Half of a gearbox that is also the left wheel's swinging arm in a robot cleaner, this case holds the motor on the arm's pivot and must let the wheel drop 26 degrees. From the motor's axis and face, x toward the axle, y up and z outward: the 27.7 mm can lies at negative z, with a 10 mm boss and M2.5 threads at y ±8; 2 mm gear pins stand at x 17.4 and 34.8, the axle's 10 × 10 mm bush at x 63.9 from z 0.8, gears reach 14.3 from their centres, the cover joins at z 9 with three 2.2 × 13 mm tapping screws at x -14.4, y 0 and at x 49, y ±14.4, and the chassis offers a 31.7 mm bearing from z -22.5 to -24.8. A spring pulls 21 N toward +x at y 22, z 6.5, a reflective switch at z -8, 26.8 from the pivot, must see the arm at 126 degrees when it hangs, the 70 mm tyre turns from z -1 to -19, the wheel brings 18 N and 0.65 N m, and we build 200,000 a year.

With the motor on the pivot, its housing can be the bearing. A collar round the can ends in a 31.4 mm journal that runs in the chassis with 0.3 mm of play, so no separate pivot is needed on this side.

The case is moulded in ABS and parts at the cover joint. Its outline is 17 mm round motor and axle, which leaves 2 mm walls round the gears. The axle's bush sits in a 14.4 mm boss, where a parallel land 2.8 mm long locates it; beyond the land the bore opens slightly. The axle's gear and the wheel's hub, 0.2 and 1 mm from the bush's ends, keep it in. The gear pins only rest in loose holes here, so the halves close easily.

A horn 3 mm thick has a 2 mm eye at y 22 for the spring. For the switch, a curved flag at 24.3 mm radius runs back to z -12. It passes about 2.7 mm from the switch.

CAD program (CadQuery, mm):

```python
"""Left wheel case."""

from math import acos, atan2, cos, degrees, hypot, radians, sin, tan
import cadquery as cq

DRAFT, CASE_DRAFT = 0.6, 1
WALL = 2.2
THIN = 2  # wall of small cases and ducts
TIGHT = 0.03  # press fit, on the diameter; in plastic it only locates
LAND = 2.8  # length of a moulded seat that has no draft
SMALL_PILOT = 1.7
SMALL_BOSS = 5
MODULE = 0.6
PINION_T, WHEEL_T, IDLER_T = 12, 46, 20
OUTPUT_T = 45
LEVELS = (3, 7, 11)
STAGE = MODULE * (PINION_T + WHEEL_T) / 2
IDLE = MODULE * (PINION_T + IDLER_T) / 2
TRAIN_L = 2 * STAGE + IDLE + MODULE * (IDLER_T + OUTPUT_T) / 2
CASE_R = 17
CASE_SPLIT = 9
PIN_D = 2
MOTOR_BOSS = 10
MOTOR_HOLES = 16
COLLAR_BORE = 28.2
GEARS = [(STAGE, 0), (2 * STAGE, 1)]
SCREWS = [(-14.4, 0), (49, 14.4), (49, -14.4)]
WHEEL_FACE_X = 125
JOURNAL_D, JOURNAL_Z = 31.4, (-22.2, -25)
HORN_R = 22
HORN_Z = 6.5
DROP_SWITCH_X, DROP_FLAG_R, DROP_FLAG_AZ = 117, 24.3, 124  # the flag on the wheel's case comes under the switch when the wheel hangs
AXLE_STEPS = (-14.5, -11.5, 10.8, 14.8, 19)


def polar(r, az, at=(0, 0)):
    return at[0] + r * cos(radians(az)), at[1] + r * sin(radians(az))


def level(z, x=0):
    return cq.Workplane("XY", origin=(x, 0, z))


def hull(plane, p, a, q, b):
    """The outline round two circles (centre, radius)."""
    way = degrees(atan2(q[1] - p[1], q[0] - p[0]))
    side = degrees(acos((a - b) / hypot(q[0] - p[0], q[1] - p[1])))
    return (
        plane.moveTo(*polar(a, way - side, p))
        .lineTo(*polar(b, way - side, q))
        .threePointArc(polar(b, way, q), polar(b, way + side, q))
        .lineTo(*polar(a, way + side, p))
        .threePointArc(polar(a, way + 180, p), polar(a, way - side, p))
        .close()
    )


def turned(points, x=0):
    """A profile (r, z) revolved about the upright axis at x."""
    return cq.Workplane("XZ", origin=(x, 0, 0)).polyline(points).close().revolve(360, (0, 0), (0, 1))


def ring(outside, inside, z0, z1, draft):
    """A ring that has its diameters at z0 and gets thinner toward z1."""
    s = abs(z1 - z0) * tan(radians(draft))
    return turned([(inside / 2, z0), (outside / 2, z0), (outside / 2 - s, z1), (inside / 2 + s, z1)])


def bore(d, x, z0, z1, lead=0.3, land=None):
    """Seat for a bearing or pin, with a lead-in at the mouth z0; it reaches as far as the land, if one is given."""
    z = z1 + land if land else z0 - lead
    return turned([(0, z0), (d / 2 + lead, z0), (d / 2, z), (d / 2, z1), (0, z1)], x)


def case_slot(inset, depth):
    r = CASE_R - inset
    return level(CASE_SPLIT, TRAIN_L / 2).slot2D(TRAIN_L + 2 * r, 2 * r).extrude(-depth, taper=CASE_DRAFT)


def case_room():
    depth = CASE_SPLIT - THIN
    foot = SMALL_BOSS / 2 + depth * tan(radians(CASE_DRAFT))
    bosses = level(THIN).pushPoints(SCREWS).circle(foot).extrude(depth, taper=CASE_DRAFT)
    return case_slot(THIN, depth).cut(bosses)


def case_half():
    """The half of a gear case that carries the motor."""
    case = case_slot(0, CASE_SPLIT).cut(case_room())
    for x, k in GEARS:
        top = LEVELS[k] - 0.2
        case = case.union(level(THIN, x).circle(SMALL_BOSS / 2).extrude(top - THIN, taper=CASE_DRAFT))
        case = case.cut(bore(PIN_D + 0.1, x, top, 0.9))
    pilots = level(CASE_SPLIT).pushPoints(SCREWS).circle((SMALL_PILOT + 0.05) / 2).extrude(3 - CASE_SPLIT, taper=CASE_DRAFT)
    motor = level(0).circle((MOTOR_BOSS + 0.1) / 2).extrude(THIN)
    motor_screws = level(0).pushPoints([(0, MOTOR_HOLES / 2), (0, -MOTOR_HOLES / 2)]).circle(1.4).extrude(THIN)
    return case.cut(pilots).cut(motor).cut(motor_screws)


def drop_flag():
    z1 = DROP_SWITCH_X - WHEEL_FACE_X - 4
    height = CASE_SPLIT - z1
    r0, r1 = CASE_R - 1.6, DROP_FLAG_R - 1
    wedge = (
        level(CASE_SPLIT)
        .polyline([(0, 0), polar(30, -7), polar(30, 7)])
        .close()
        .extrude(-height, taper=DRAFT)
        .rotate((0, 0, 0), (0, 0, 1), DROP_FLAG_AZ)
    )
    rib = (
        level(CASE_SPLIT, (r0 + r1) / 2)
        .rect(r1 - r0, 2.2)
        .extrude(-height, taper=DRAFT)
        .rotate((0, 0, 0), (0, 0, 1), DROP_FLAG_AZ)
    )
    band = ring(2 * DROP_FLAG_R, 2 * (DROP_FLAG_R - WALL), CASE_SPLIT, z1, DRAFT)
    return wedge.intersect(band).union(rib)


def make_left_wheel_case():
    case = case_half()
    case = case.union(ring(2 * CASE_R - 0.5, COLLAR_BORE, 0, JOURNAL_Z[0], CASE_DRAFT))
    case = case.union(ring(JOURNAL_D, COLLAR_BORE + 0.8, *JOURNAL_Z, CASE_DRAFT))

    seat = AXLE_STEPS[2] - 7
    case = case.union(level(THIN, TRAIN_L).circle(7.2).extrude(AXLE_STEPS[2] - THIN, taper=CASE_DRAFT))
    case = case.cut(bore(10 - TIGHT, TRAIN_L, AXLE_STEPS[2], seat, 0.1, LAND))
    case = case.cut(level(0, TRAIN_L).circle(10.3 / 2).extrude(seat, taper=2))

    # horn for the spring
    z0, z1 = 2 * HORN_Z - CASE_SPLIT + 1, CASE_SPLIT - 1
    horn = hull(level(z0), (0, HORN_R), 2.8, (-3, CASE_R - 1), 5).extrude(z1 - z0)
    horn = horn.cut(level(z0).circle(CASE_R - 1).extrude(z1 - z0))
    case = case.union(horn)
    case = case.cut(level(0).center(0, HORN_R).circle(1).extrude(CASE_SPLIT))

    return case.union(drop_flag())


result = make_left_wheel_case()
```
